- The part forms the front, top and back of a long narrow housing beside a work table. The right housing holds push buttons, the left one a tool pocket.
- Datum: housing's centre line, its front, the deck it stands on.
- Two flat side plates close it; their inner faces are 92.6 mm apart.
- A wall stands at y = 620.
- Insert: a plate of 80 x 480 mm centred at y = 320, held by M3 screws at x = ±34 and y = 90, 320, 550. What hangs under it is up to 50 mm wide and 446 mm long, and 46 mm deep.
- Deck: M4 threads at y = 110 and 530, 12.5 mm off the centre line towards the machine's outside. They can be reached only from above.
- Forearms rest on the front end.
- Indoors; 300 a year, half for each side.

One strip of 1.21 mm DC01, 92.6 mm wide, wraps from the deck up the front, over the top and down the back. It is laser-cut, folded and rolled, and the side plates are welded to it.

Forearms rest on the front, so that corner is rolled to R78. The housing is 143 mm high and 619.5 mm long, 0.5 mm short of the wall. Both ends of the strip turn inward as tabs on the deck and reach 15 mm past the screws.

A 54 x 450 mm window takes the insert's underside. It runs from y = 95 to 545, so a key also reaches the deck screws through it before the insert goes in. Six 4.2 mm holes take self-clinching M3 nuts. Each tab has holes on both sides of the centre line, and the same piece fits left and right.

The model, in CadQuery:

```python
"""Housing top. Front, nose, top and back of a side housing, with two tabs that are screwed to the deck through the window in its top."""

import cadquery as cq


def pair(a, middle=0):
    return [middle - a, middle + a]


def grid(us, vs):
    return [(u, v) for u in us for v in vs]


def row(count, pitch, middle=0):
    return [middle + (k - (count - 1) / 2) * pitch for k in range(count)]


SHEET = 1.21
BEND = 1.5  # inside radius in 18 gauge
CLINCH = {3: (4.2, 6.3, 1.5), 4: (5.4, 7.9, 2), 6: (8.7, 11, 4)}  # shank, body, height
HALF = 525
STRIP_Y = 115
WALL_Y = 735
HOUSING_W, HOUSING_H, NOSE = 95, 143, 78
HOUSING_X = HALF - HOUSING_W / 2
HOUSING_L = WALL_Y - STRIP_Y - 0.5
HOUSING_SCREWS, HOUSING_TAB = (225, 645), 15  # under the window in the housing's top; the tabs reach so far past them
HOUSING_SCREW_X = 490
INLAY_Y = 435
INLAY_WINDOW = (54, 450)
INLAY_SCREWS = grid(pair(34), row(3, 230))


def rounded_block(inset):
    """The housing's full block, drawn in by inset, with its bends and its nose rounded."""
    return (
        cq.Workplane("YZ", origin=(0, HOUSING_L / 2, HOUSING_H / 2))
        .rect(HOUSING_L - 2 * inset, HOUSING_H - 2 * inset)
        .extrude(HOUSING_W / 2 - SHEET, both=True)
        .edges("|X and (>Y or <Z)")
        .fillet(BEND + SHEET - inset)
        .edges("|X and <Y and >Z")
        .fillet(NOSE - inset)
    )


near, far = (y - STRIP_Y for y in HOUSING_SCREWS)
middle = INLAY_Y - STRIP_Y
gap = far - near - 2 * HOUSING_TAB

# the folded sheet, open between the two tabs
top = (
    rounded_block(0)
    .cut(rounded_block(SHEET))
    .cut(cq.Workplane("XY", origin=(0, (near + far) / 2, 0)).box(HOUSING_W, gap, 4 * SHEET))
)

# window and clinch holes in the top
window = (
    cq.Workplane("XY", origin=(0, middle, HOUSING_H))
    .rect(*INLAY_WINDOW)
    .extrude(-SHEET)
    .edges("|Z")
    .fillet(1)
)
clinch_holes = (
    cq.Workplane("XY", origin=(0, middle, HOUSING_H))
    .pushPoints(INLAY_SCREWS)
    .circle(CLINCH[3][0] / 2)
    .extrude(-SHEET)
)

# screw holes in the tabs
screw_holes = (
    cq.Workplane("XY")
    .pushPoints(grid(pair(HOUSING_SCREW_X - HOUSING_X), (near, far)))
    .circle(5.5 / 2)
    .extrude(SHEET)
)

result = top.cut(window).cut(clinch_holes).cut(screw_holes)
```
